- The load-bearing bone in the left front leg of a 7 m animal figure.
- Datum: the foot's centre, on top of a 60 mm wide base rail.
- Upper end: an upright steel face, 60 mm wide, square to the body's width. It lies 290 mm inboard, and the joint's centre is 136 mm forward and 730 mm up.
- The post must rise vertically through the foot to 216 mm.
- At 390 mm up, the hollow leg's front wall is 67 mm ahead of the datum.
- It enters the body through a 70 mm hole, in line with that joint, in a flank that starts 116 mm inboard.
- Load: 1.2 kN downward with a person on the back.
- Need: 12 a year.

The hip sits 0.32 m off the foot, so the post bends more than it presses: 1,200 × 0.32 = 384 N m. Pipe is equally strong in every direction, which suits a load that comes in from forward and inboard at once. A 33.7 x 2.6 pipe would take 209 MPa, with little left below the 235 of mild steel for a knock. At 48.3 x 2.6 the modulus is 4,050 mm³ and the stress 95 MPa.

One pipe with two bends replaces three mitred and welded pieces. If it leaned over straight above the foot, it would hit the leg's front wall at 390 mm. I therefore keep it upright to a corner at 440 mm, lean it forward and inward, and turn it level at 730 mm. That bend ends just inside the flank and still clears the hole. Both bends have a 100 mm centre-line radius, so one bending tool serves. The level end meets the hip's face square, within its 60 mm width.

The model, in CadQuery:

```python
"""Left fore post. z = 0 is the underside of the base rail, 40 mm below the brief's datum; x runs rearward and y inboard."""

import math
import cadquery as cq

WAIST = 770  # the trunk's widest line, where back and belly meet
TRACK = 540
BASE_TUBE_H = 40
TUBE_W = 40
HIP_TUBE_H = 40
POST_W, POST_WALL = 48.3, 2.6
TRUSS_Y = 190
TRUSS_SIDE = TRUSS_Y + TUBE_W / 2
HIP_X, HIP_Y, POST_BEND = 1835, 470, 100
KNEE_Z = 480
ANKLE_X = (1876 + 2066) / 2


def rounded_path(points, radius):
    """Straights between the points, with a bend of that radius at each corner."""
    points = [cq.Vector(p) for p in points]
    path, start = [], points[0]
    for before, corner, after in zip(points, points[1:], points[2:]):
        way_in, way_out = (corner - before).normalized(), (after - corner).normalized()
        setback = radius * math.tan(way_in.getAngle(way_out) / 2)
        bend_start, bend_end = corner - way_in * setback, corner + way_out * setback
        path += [cq.Edge.makeLine(start, bend_start), cq.Edge.makeTangentArc(bend_start, way_in, bend_end)]
        start = bend_end
    return cq.Wire.assembleEdges([*path, cq.Edge.makeLine(start, points[-1])])


def post_path():
    """From the rail up the shank and thigh, and through the flank to the hip."""
    x = HIP_X - ANKLE_X
    return rounded_path([(0, 0, BASE_TUBE_H), (0, 0, KNEE_Z), (x, TRACK - HIP_Y, WAIST), (x, TRACK - TRUSS_SIDE - HIP_TUBE_H, WAIST)], POST_BEND)


result = (
    cq.Workplane("XY", origin=(0, 0, BASE_TUBE_H))
    .circle(POST_W / 2)
    .circle(POST_W / 2 - POST_WALL)
    .sweep(post_path())
)
```
